Seals a service hatch on the side of a robot's elbow.

- Below: a milled face on an aluminium casting, with a round opening of 108 mm.
- Above: a flat aluminium cover, 136 mm across and 4 mm thick.
- Six M4 screws on a 122 mm circle pull the cover down.
- IP54, against water-borne paint mist from outside and a little grease from inside.
- The hatch is opened for service, so the seal must come off whole and go back on.
- 300 a year.

Grease inside and wet mist outside point to nitrile rubber. The shape is flat, so it is cut by laser from sheet, with no tool to pay for at 300 a year.

The ring follows the cover's 136 mm edge and the 108 mm opening, which gives a land 14 mm wide. The six screws pass through 4.5 mm holes in the middle of it. Nearly 5 mm of rubber is left on either side of each hole, so the seal is unbroken inside the screws and the ring doesn't tear when it is lifted.

The sheet is 1.5 mm thick and is squeezed to about 1.25 mm. That takes up the unevenness of a thin cover between screws 61 mm apart, without bowing it.

The part in CadQuery (millimetres):

```python
"""Elbow side gasket."""

import cadquery as cq

GASKET_T = 1.5
CLEARANCE = {3: 3.4, 4: 4.5, 5: 5.5, 6: 6.6, 8: 9, 10: 11, 12: 13.5}
SIDE_HATCH, SIDE_COVER = 54, 68  # radii

result = (
    cq.Workplane("XY")
    .circle(SIDE_COVER)
    .circle(SIDE_HATCH)
    .polarArray((SIDE_HATCH + SIDE_COVER) / 2, 0, 360, 6)
    .circle(CLEARANCE[4] / 2)
    .extrude(GASKET_T)
)
```
